- Visible front of a bottle drawer that carries 100 N.
- Opening, seen from the front: the neighbouring door ends at x = 0 and the cabinet wall is at x = 377; the floor is z = 0 and the next front above starts at z = 330. Gaps are 3 mm.
- Edging of 2 mm goes on all four edges.
- Behind it is the drawer box's 12 mm front board, from x = 29.5 to 358 and z = 17 to 302. The joint must be made from inside the box, with 25 mm wood screws.
- One turned knob, held by an M4 screw that passes through both boards.
- Wet hands and steam; 400 a year.

Taking off the gaps leaves 371 × 324 finished, and 367 × 320 for the board. It is 18 mm veneered MDF, routed and varnished.

The 25 mm screws spend 12 mm in the box and reach 13 into the front, so 2.5 mm pilots 15 deep give them room and keep 3 mm of board under the face. Four of them, 220 mm apart across and 190 up, hold the front flat against the box and all land on its front board.

The knob's 4.5 mm hole is on the centre line, 50 mm below the top edge, so the user stoops less and pulls without skewing the drawer. Its screw clamps both boards together at the very point where the hand pulls. Every hole is cut from the inner face.

CAD program (OpenSCAD, mm):

```openscad
/*
Deep front.

x = 0 is its centre line and z = 0 its finished lower edge, which are x = 188.5 and z = 3 in the brief.
The inner face is y = 0 and the visible face y = -18.
*/

$fn = 96;

WIDTH = 1173;
T = 18; // oak-veneered board, its MDF moisture resistant; core and face veneers are drawn as one
BAND = 2;
OVERHANG = 6;
GAP = 3;
INNER_X = WIDTH / 2 - OVERHANG - T;
DOOR_W = (2 * INNER_X - 4 * GAP) / 3;
TRAY_Z = 382;
TRAY_H = 52;
DEEP_H = TRAY_Z - TRAY_H - 2 * GAP;
KNOB_END = 50;
PILOT_D = 2.5;
PILOT_DEEP = 15;
M4_CLEAR = 4.5;
DEEP_KNOBS = [[0, DEEP_H - KNOB_END]];
DEEP_SCREWS = [for (x = [-110, 110], z = [60, 250]) [x, z]];
eps = 0.01;

rotate([90, 0, 0])
    difference() {
        translate([0, DEEP_H / 2, T / 2])
            cube([DOOR_W - 2 * BAND, DEEP_H - 2 * BAND, T], center = true);

        for (p = DEEP_KNOBS)
            translate([p[0], p[1], -eps])
                cylinder(d = M4_CLEAR, h = T + 2 * eps);

        for (p = DEEP_SCREWS)
            translate([p[0], p[1], -eps])
                cylinder(d = PILOT_D, h = PILOT_DEEP + eps);
    }
```
